At least 100 blood tests react side by side in this removable ring of vessels, and a light beam reads each as it turns past. The datum is the axis, on the underside that rests on an eight-armed carrier of 73 mm radius. A 16 mm spigot centres it, a 3 mm pin at 68 mm radius turns it, and a 40 mm hand screw holds it. The vessels hang in a warm groove: 84.5 to 99.5 mm radius, narrowing to 87 to 97 mm from 17 mm down, with its floor at 27 mm. The radial beam, in a 5 mm hole, is 19 mm down and uses 340 to 670 nm; a lens keeps it under 2 mm wide in the vessel. Each vessel takes 200 to 700 µL and needs a 6 mm light path. Staff change the ring by hand. One per machine, 1,000 a year, plus spares.

The light must cross both walls, so the ring is clear acrylic, in a grade that lets 340 nm through, moulded with polished faces.

At 92 mm radius, 120 wells fit at 3 degrees each, 4.8 mm apart. Each is up to 3.6 mm wide, which leaves 0.9 mm of wall at the tightest place. At the beam a well is 6 mm long. Above it the well opens to 11 mm, and so holds about 830 µL to the brim. About 160 µL already cover the beam's hole.

The ring reaches 26 mm down, 1 mm above the groove's floor. Walls of 1.2 mm leave 0.8 mm of air a side at the foot and 0.6 mm at the top, so the heat has a short way.

A 2 mm web with eight 12 mm spokes joins the ring to a 16.2 mm bore. The key's slot is 3.2 mm wide and longer radially, so the bore alone centres the ring.

CAD program (CadQuery, mm):

```python
"""Reaction rotor. The brief's datum, the web's underside, lies at z = 116; z points up."""

import math
import cadquery as cq

WELLS, WELL_R, WELL, ROTOR_Z = 120, 92, (6, 3.6), (90, 116, 118)  # light path and width; bottom, web, top
WELL_MOUTH, WELL_STEP = 11, (100, 103)  # above the light each well widens, to hold 0.8 mL
SPOKES = 8
KEY_R = 68


def spun(*profile):
    """A profile of (diameter, z), revolved about z."""
    points = [(d / 2, z) for d, z in profile]
    return cq.Workplane("XZ").polyline(points).close().revolve(360, (0, 0, 0), (0, 1, 0))


def square(side):
    return [(a * side / 2, b * side / 2) for a, b in ((1, 1), (-1, 1), (-1, -1), (1, -1))]


def tan(a):
    return math.tan(math.radians(a))


WELL_ROWS = [(ROTOR_Z[0] + 1.2, WELL[0] - 0.1), (WELL_STEP[0], WELL[0] + 0.1), (WELL_STEP[1], WELL_MOUTH), (ROTOR_Z[2], WELL_MOUTH + 0.4)]  # z, and a well's length there


def well_ring(wall):
    """The ring that holds the wells, this far outside them."""
    rows = [(z - wall * share, length + 2 * wall) for (z, length), share in zip(WELL_ROWS, (1, 0.5, 0.5, 0))]
    return spun(*((2 * WELL_R + length, z) for z, length in rows), *((2 * WELL_R - length, z) for z, length in rows[::-1]))


def rotor_wells():
    rings = [
        cq.Wire.makePolygon(
            [cq.Vector(WELL_R + a * length / 2, b * (WELL[1] / 2 - (ROTOR_Z[2] - z) * tan(0.55)), z) for a, b in square(2)],
            close=True,
        )
        for z, length in WELL_ROWS
    ]
    well = cq.Solid.makeLoft(rings, True)
    wells = [well.rotate(cq.Vector(0, 0, 0), cq.Vector(0, 0, 1), 360 * k / WELLS) for k in range(WELLS)]
    return cq.Workplane("XY").newObject(wells)


def rotor_windows():
    outline = (
        cq.Sketch()
        .circle(72)
        .circle(28, mode="s")
        .parray(50, 0, 360, SPOKES)
        .rect(60, 12, mode="s")
        .reset()
        .vertices()
        .fillet(3)
        .reset()
    )
    return cq.Workplane("XY", origin=(0, 0, ROTOR_Z[1])).placeSketch(outline).extrude(ROTOR_Z[2] - ROTOR_Z[1])


_, web, top = ROTOR_Z
key = cq.Workplane("XY", origin=(KEY_R, 0, web)).slot2D(1.5 + 3.2, 3.2).extrude(top - web)

result = (
    spun((16.2, web), (2 * WELL_R, web), (2 * WELL_R, top), (16.2, top))
    .union(well_ring(1.2))
    .cut(rotor_wells())
    .cut(rotor_windows())
    .cut(key)
)
```
